Each foot of a toy robot rolls on two driven wheels that must turn together, 200,000 pairs a year. The wheels are 8 mm wide, and their outer faces lie 32.5 mm to each side of the foot's middle. Their plastic hubs run in bearing walls from 22.4 to 24 mm out, in bores of 5.65 mm. A plastic gear from 13.2 to 21.7 mm out on one side drives the axle with up to 0.14 N m. The seats in wheels and gear will be moulded to suit the axle, and their hubs are 5.4 mm across. When a child leans on the robot, the floor pushes up with 44 N, at worst all on one wheel. No metal may show at the wheels' outer faces. Use is indoors, on floors and carpet.

Three plastic parts have to grip this axle and pass torque through it. A round bar would need knurls or flats, while a hexagon grips along its whole length as bought. It only has to be cut off, tumbled and plated.

I choose 3 mm across flats. It measures 3.5 mm over the corners and leaves almost 1 mm of plastic inside a 5.4 mm hub. With all 44 N on one wheel, 5.3 mm from the middle of its bearing, bending is 233 N mm. On a section of 2.8 mm³ that gives 83 MPa, low for C45 steel.

The length is 62.4 mm, so each end stops 1.3 mm short of the wheel's outer face. The seats can be blind there, which hides the steel and tells the assembler when the wheel is home. Nickel plating keeps rust off.

The part in build123d (millimetres):

```python
"""Wheel axle. It runs along Z from its end at z = 0; the foot's middle lies at z = 31.2."""

import math
from build123d import *

WHEEL_X = 24.5
WHEEL_WIDTH = 8
HEX_SHAFT = 3
BORE_FLOOR = 1.3


def polar(r, degrees):
    return Vector(r * math.cos(math.radians(degrees)), r * math.sin(math.radians(degrees)), 0)


def outline(points, corner=0.0, grow=0.0):
    """A face through the corners, its sides moved outward by grow. corner: their radius, or one for each; where the sides are short it is less."""
    spots, count = [Vector(p) for p in points], len(points)
    radii = corner if isinstance(corner, list) else [corner] * count
    if sum(spots[k - 1].cross(spots[k]).Z for k in range(count)) < 0:
        spots, radii = spots[::-1], radii[::-1]
    ways = [(spots[(k + 1) % count] - spots[k]).normalized() for k in range(count)]
    outward = [Vector(w.Y, -w.X) for w in ways]
    spots = [spots[k] + (outward[k - 1] + outward[k]) * (grow / (1 + ways[k - 1].dot(ways[k]))) for k in range(count)]
    sides = [(spots[(k + 1) % count] - spots[k]).length for k in range(count)]
    turns = [math.acos(max(-1, min(1, ways[k - 1].dot(ways[k])))) for k in range(count)]
    wanted = [r * math.tan(turn / 2) for r, turn in zip(radii, turns)]
    share = [min(1, 0.96 * sides[k] / (wanted[k] + wanted[(k + 1) % count] + 1e-9)) for k in range(count)]
    cuts = [wanted[k] * min(share[k - 1], share[k]) for k in range(count)]
    edges = []
    for k, spot in enumerate(spots):
        if cuts[k] > 1e-3:
            edges.append(Edge.make_tangent_arc(spot - ways[k - 1] * cuts[k], ways[k - 1], spot + ways[k] * cuts[k]))
        edges.append(Edge.make_line(spot + ways[k] * cuts[k], spots[(k + 1) % count] - ways[k] * cuts[(k + 1) % count]))
    return Face(Wire(edges))


def slab(face, z0, z1, taper=0.0):
    """The face, extruded from z0 to z1; it narrows on the way by taper degrees."""
    with BuildPart() as part:
        extrude(Pos(0, 0, z0) * face, amount=abs(z1 - z0), dir=(0, 0, math.copysign(1, z1 - z0)), taper=taper)
    return part.solid()


WHEEL_AXLE_LENGTH = 2 * (WHEEL_X + WHEEL_WIDTH - BORE_FLOOR)
across = HEX_SHAFT
z0 = 0
z1 = WHEEL_AXLE_LENGTH
taper = 0.0

result = slab(outline([tuple(polar(across / math.sqrt(3), 60 * k))[:2] for k in range(6)]), z0, z1, taper)
```
